- Leads engine coolant from a rubber hose into an aluminium throttle housing
- Housing seat: a 7.94 mm round hole, 10.5 mm deep, that opens into a 6.5 mm passage
- Hose: 8 mm inside, with a spring clip; it needs about 20 mm of pipe and must not slip off
- The pipe may stand out at most 30 mm from the seat's mouth
- Coolant at 2 bar, up to 120 °C; the clear way is at least 5 mm
- Road salt and damp outside
- 200,000 a year

Pressure hardly loads this pipe: 0.2 N/mm² on 50 mm² is 10 N. Holding the hose and sealing the seat settle its shape.

The outside is 8 mm, so it presses into the 7.94 mm hole with 0.06 mm of interference, and sealant fills the scratches. A square end would be 0.06 mm too wide to enter and would shave the aluminium, so the end that goes in has a taper, 1 mm long and down to 7.6 mm across, which the cold forming gives it. The pipe is 34 mm long: 10 mm in the seat, taper included, and 24 mm for hose and clip. A rounded bead, 9 mm across and 3.5 mm long, starts 1.5 mm from the end, so the hose finds the plain end first and then grips behind the bead. The wall is 0.8 mm, which leaves 6.4 mm clear.

At 200,000 a year, cold forming from C10C wire pays. The blank is hollowed from both ends, the bead is upset as solid metal, and the last web is pierced out. Zinc plating follows.

The part in CadQuery (millimetres):

```python
"""Straight pipe. Its inner end is at z = 0, the seat's mouth at z = 10, and the hose comes on from the top."""

import cadquery as cq

PIPE_D, PIPE_WALL = 8, 0.8
STRAIGHT_L, PIPE_BEAD_D, PIPE_BEAD_AT, PIPE_BEAD_L = 34, 9, 1.5, 3.5  # takes 8 mm hose
LEAD_D, LEAD_L = 7.6, 1  # the inner end's taper, which enters the 7.94 mm seat


def tube(bore, outside, length):
    """A tube from z = 0 up, its lower end tapered to enter the seat."""
    return (
        cq.Workplane("XZ")
        .moveTo(bore / 2, 0)
        .lineTo(LEAD_D / 2, 0)
        .lineTo(outside / 2, LEAD_L)
        .lineTo(outside / 2, length)
        .lineTo(bore / 2, length)
        .close()
        .revolve(360, (0, 0, 0), (0, 1, 0))
    )


def bead(r):
    """The bulge that holds an 8 mm hose, on a face of radius r, below a pipe's end at z = 0."""
    top, low, foot = -PIPE_BEAD_AT, -PIPE_BEAD_AT - PIPE_BEAD_L, r - PIPE_WALL / 2
    return (
        cq.Workplane("XZ")
        .moveTo(r, low)
        .lineTo(foot, low)
        .lineTo(foot, top)
        .lineTo(r, top)
        .threePointArc((r + (PIPE_BEAD_D - PIPE_D) / 2, (top + low) / 2), (r, low))
        .close()
        .revolve(360, (0, 0, 0), (0, 1, 0))
    )


pipe = tube(PIPE_D - 2 * PIPE_WALL, PIPE_D, STRAIGHT_L).union(
    bead(PIPE_D / 2).translate((0, 0, STRAIGHT_L))
)

result = pipe
```
